- Function: clamp a loose PTFE hose fitting and its rubber washer onto a threaded glass neck, by finger force alone.
- Datum: the top of the fitting's flange, which is 12 mm across and 2 mm thick. A 9 mm shank rises from it, with ridges of the same diameter. The cap goes on over them from above.
- At least 7 mm of the shank's 10.5 mm must stay free for a hose clamp.
- Under the flange, the washer closes to 2.25 mm and spreads to about 12.3 mm. It must be backed at its edge and kept out of the thread.
- Glass rim: 4.25 mm below the datum when closed.
- Glass thread: GL14, 14 x 2.5 mm, right hand, full from 6.15 to 13.25 mm below. The glass shoulder starts about 27 mm below.
- The washer must take the load before the cap meets any other stop.
- Normal closing: 0.4 N m and about 125 N. Heavy hand: 0.8 N m and about 250 N.
- -20 to 200 °C, steam at 121 °C.
- Volume: 2,000 a year, at low unit cost.

Steam and 200 °C rule out PBT and polypropylene, so the cap is glass-filled PPS. One mould with an unscrewing core forms the thread and grip together, which saves machining each cap.

- **Ledge:** 2 mm thick with a 9.3 mm hole, 0.15 mm a side around the shank. It leaves 8.5 mm of shank free. At 250 N the shear at its root is about 250 / (π × 12.3 × 2) = 3.2 MPa.
- **Socket:** 12.4 mm across and 4 mm deep. It surrounds the flange and nearly all of the washer, yet is narrower than the 12.5 mm thread crests, so the core can unscrew.
- **Thread:** 8.2 mm long, with 6.85 mm engaged. It has 1.35 mm of travel to spare, so the washer loads first. A 15 mm mouth leads it on.
- **Outside:** 17 mm high and 18.4 mm across. Closing takes about 400 / 9.2 = 43 N at the fingers, so 24 flutes give grip. They follow the 0.75 degree draft. The 20 mm flange takes the edge gate.

The model, in CadQuery:

```python
"""Screw cap, open end down on z = 0. The datum, where the ledge bears on the fitting's flange, is at z = 15."""

from math import radians, tan
import cadquery as cq

THREAD_D = 14
CAP_H, CAP_D, CAP_R, DRAFT = 17, 18.4, 1, 0.75
FLANGE_D, FLANGE_T, FLANGE_R, FLANGE_BLEND = 20, 2, 0.3, 0.4
FLUTES, FLUTE_R, FLUTE_DEPTH = 24, 1.3, 0.45
LEDGE_T, LEDGE_R, CAP_HOLE = 2, 0.25, 9.3  # the ledge is flat right up to the hole
SOCKET_D, SOCKET_H, SOCKET_LEAD = 12.4, 4, 0.8  # smooth wall that backs the fitting's flange and washer, inside the thread's 12.5 crests
MOUTH_D, MOUTH_H = 15, 2  # lead-in to the thread
SLOPE = tan(radians(DRAFT))
CEILING = CAP_H - LEDGE_T
SOCKET_Z = CEILING - SOCKET_H


def drafted_disc(diameter, height):
    """A round block that stands on z = 0 and narrows upwards by the draft."""
    return cq.Workplane(obj=cq.Solid.makeCone(diameter / 2, diameter / 2 - height * SLOPE, height))


def cap_room():
    """The inside of the cap: mouth, thread, socket and the hole for the fitting's shank."""
    corner = (SOCKET_D / 2 - SOCKET_H * SLOPE, CEILING)
    return (
        cq.Workplane("XZ")
        .polyline([(0, 0), (MOUTH_D / 2, 0), (THREAD_D / 2, MOUTH_H), (THREAD_D / 2, SOCKET_Z - SOCKET_LEAD), (SOCKET_D / 2, SOCKET_Z),
                   corner, (CAP_HOLE / 2, CEILING), (CAP_HOLE / 2, CAP_H), (0, CAP_H)])
        .close()
        .revolve(360, (0, 0, 0), (0, 1, 0))
        .edges("%CIRCLE")
        .filter(lambda e: abs(e.radius() - corner[0]) < 1e-3)
        .fillet(LEDGE_R)
    )


# Fluted sleeve
cap = drafted_disc(CAP_D, CAP_H).edges(">Z").fillet(CAP_R)
flute = cq.Workplane("XY").cylinder(3 * CAP_H, FLUTE_R).rotate((0, 0, 0), (0, 1, 0), -DRAFT).val()
flutes = (
    cq.Workplane("XY")
    .polarArray(CAP_D / 2 - FLUTE_DEPTH + FLUTE_R, 0, 360, FLUTES)
    .eachpoint(lambda loc: flute.moved(loc))
)
cap = cap.cut(flutes)

# Flange
flange = drafted_disc(FLANGE_D, FLANGE_T).edges(">Z").fillet(FLANGE_R)
cap = cap.union(flange)
shelf = cap.faces("|Z").faces(">Z[1]").val()
cap = cap.newObject(shelf.innerWires()[0].Edges()).fillet(FLANGE_BLEND)

result = cap.cut(cap_room())
```
